Our strap carrier holds a full 5 L glass bottle between two upright straps. We need the hoop that ties those uprights together round the bottle's body. Each carrier has two, centred 69 and 188 mm above the bench, so 6,000 a year.

Measure from the bottle's axis. The glass is 182 mm across and may come 1 % larger. An anti-slip strip, 20 mm wide and 0.5 mm thick, lines the hoop and touches the glass. The uprights are 20 mm wide and cross outside the hoop at 0° and 180°, with their inner faces 93 mm from the axis. They are fixed to it there, and when taut they press it inward.

A pouring handle on the 0° upright pulls outward with up to 150 N. Allow for all of it on one hoop.

The customer slides the bottle in from above by hand. The contents must stay visible. The carrier is washed, wiped with 70 % ethanol and steamed at 121 °C with the bottle in place.

The hoop must hold the body firmly at the uprights, yet admit an oversize bottle. Flat webbing does this without a mould: woven polypropylene tape, cut to about 630 mm and sewn into a ring on a gauge.

**Girth.** A bottle 1 % over size needs π x 182 x 0.01 = 5.7 mm more. I give 10 mm, which leaves 4.3 mm for scatter in the seam. The tape is heat-set before cutting, because shrinkage in steam would use up that margin. The ring is two half circles joined by 5 mm straights under the uprights, so it lies close there and the slack gathers at front and back.

**Section.** At 25 mm wide, the tape leaves 2.5 mm beside each edge of the lining, and 94 mm of glass shows between the hoops. It is 1.5 mm thick; its hold at 150 N is to be tested.

**Lap.** The ends overlap by about 43 mm, room for a 36 mm box stitch. The lap lies between the uprights, so each crossing is sewn through only one layer of hoop.

The model, in CadQuery:

```python
"""Hoop."""

from itertools import pairwise
from math import asin, atan2, cos, degrees, radians, sin
import cadquery as cq

BOTTLE_R = 91
WEB = 1.5
HOOP_W = 25
PLY = WEB + 0.05  # from one layer to the next
GENTLE = 20
HOOP_EASE = 10  # of girth, for a bottle 1% over size and the seam's scatter
FACING_T = 0.5
HOOP_LAP, LAP_AT = 24, 146  # degrees


def polar(r, angle):
    return cq.Vector(r * cos(radians(angle)), r * sin(radians(angle)))


def left(way):
    return cq.Vector(-way.y, way.x)


def straights(route):
    """Start, end and direction of each straight of a band.
    A route lists (centre, radius) of its bends, + to the left, between its two ends (radius 0)."""
    runs = []
    for (a, ra), (b, rb) in pairwise(route):
        span = b - a
        way = polar(1, degrees(atan2(span.y, span.x) - asin((rb - ra) / span.Length)))
        runs.append((a - left(way) * ra, b - left(way) * rb, way))
    return runs


def band(route, thick=WEB):
    """The edge view of a band that follows the route."""
    there, back = [
        [((a + left(way) * off).toTuple()[:2], (b + left(way) * off).toTuple()[:2]) for a, b, way in straights(route)]
        for off in (thick / 2, -thick / 2)
    ]
    back = [(end, start) for start, end in reversed(back)]

    edge = cq.Workplane("XY").moveTo(*there[0][0]).lineTo(*there[0][1])
    for start, end in there[1:]:
        edge = edge.tangentArcPoint(start, relative=False).lineTo(*end)
    edge = edge.lineTo(*back[0][0]).lineTo(*back[0][1])
    for start, end in back[1:]:
        edge = edge.tangentArcPoint(start, relative=False).lineTo(*end)
    return edge.close()


ON_GLASS = BOTTLE_R + WEB / 2
HOOP_R = ON_GLASS + FACING_T
HOOP_BACK, HOOP_FRONT = cq.Vector(0, HOOP_EASE / 4), cq.Vector(0, -HOOP_EASE / 4)  # the uprights press the hoops on the glass, so the ease gathers between them


def round_bottle(radius):
    """Clockwise from the hoop's lap, once round."""
    start = HOOP_BACK + polar(radius, LAP_AT) + polar(2, LAP_AT + 90)
    return [(start, 0), (HOOP_BACK, -radius), (HOOP_FRONT, -radius), (HOOP_BACK, -radius)]


def hoop_route():
    """Round the bottle, then up over its own end in a lap."""
    outer, end = HOOP_R + PLY, LAP_AT - HOOP_LAP
    return [*round_bottle(HOOP_R), (HOOP_BACK + polar(outer - GENTLE + 0.03, LAP_AT + 2), -GENTLE), (HOOP_BACK, -outer),
            (HOOP_BACK + polar(outer, end) + polar(2, end - 90), 0)]


result = band(hoop_route()).extrude(HOOP_W / 2, both=True)
```
